Job: turn the rotation of a rolled steel Tr8 × 1.5 screw into the travel of a foam cutter's carriage. 150 N at 400 rpm, 400 N in a stall, greased once a term, 240 a year.

It mounts on the inner face of the carriage's 2 mm end wall. Datum: the screw axis and that face.
- The wall has a 12 H7 hole on the axis, reamed together with the guide seats, and two 4.5 mm holes 14 mm either side.
- M4 × 8 screws with 0.5 mm washers come from outside; there is no access for a spanner inside.
- The carriage's top plate is 20 mm from the axis, its lower lips 19 mm.
- An upright 14 mm rod crosses the inside. Its near side is 7 mm from the face, and it occupies 8 to 22 mm to one side of the axis.

Brass runs well on a rolled steel screw, and C360 turns and taps easily, so the nut is turned from bar.

The upright rod sets the shape. The flange is 6 mm thick, which leaves 1 mm in front of the rod. Beyond it only a 12 mm boss goes on for 5 mm, passing beside the rod with 2 mm to spare. With the 2 mm pilot in the wall, the thread is 13 mm long. That is about 8.7 turns and 148 mm² of flank, or 1 MPa when running and 2.7 MPa in a stall.

The flange is 35 mm across, inside the 19 mm to the lips, and has two tapped M4 holes, since no nut could be held behind it. The screws reach 5.5 mm into them.

The 11.97 mm pilot centres the nut in the reamed hole. The thread is tapped in a jig that locates on this pilot, so the screw runs true to the guides.

The part in OpenSCAD (millimetres):

```openscad
// Lead nut. The flange bears on the inside of the carriage at z = 0; the pilot stands in its hole.

$fn = 96;

SHEET = 2;
NUT_SEAT = 12;  // reamed in one jig with the bush seats
PILOT_PLAY = 0.03;
CHAMFER = 0.5;
SCREW_D = 8;
NUT_PILOT = NUT_SEAT - PILOT_PLAY;
NUT_FLANGE_D = 35;
NUT_FLANGE = 6;
NUT_BOSS_D = 12;
NUT_BOSS = 5;
NUT_HOLES = 28;
NUT_SCREW = 4;

eps = 0.01;

module body() {
    top = NUT_FLANGE + NUT_BOSS;
    rotate_extrude()
        polygon([
            // pilot
            [0, -SHEET],
            [NUT_PILOT / 2 - CHAMFER, -SHEET],
            [NUT_PILOT / 2, -SHEET + CHAMFER],
            [NUT_PILOT / 2, 0],
            // flange
            [NUT_FLANGE_D / 2 - CHAMFER, 0],
            [NUT_FLANGE_D / 2, CHAMFER],
            [NUT_FLANGE_D / 2, NUT_FLANGE - CHAMFER],
            [NUT_FLANGE_D / 2 - CHAMFER, NUT_FLANGE],
            // boss
            [NUT_BOSS_D / 2, NUT_FLANGE],
            [NUT_BOSS_D / 2, top - CHAMFER],
            [NUT_BOSS_D / 2 - CHAMFER, top],
            [0, top]
        ]);
}

module hole(d) {
    translate([0, 0, -SHEET - eps])
        cylinder(d = d, h = SHEET + NUT_FLANGE + NUT_BOSS + 2 * eps);
}

difference() {
    body();
    hole(SCREW_D);
    for (x = [-NUT_HOLES / 2, NUT_HOLES / 2])
        translate([x, 0, 0])
            hole(NUT_SCREW);
}
```
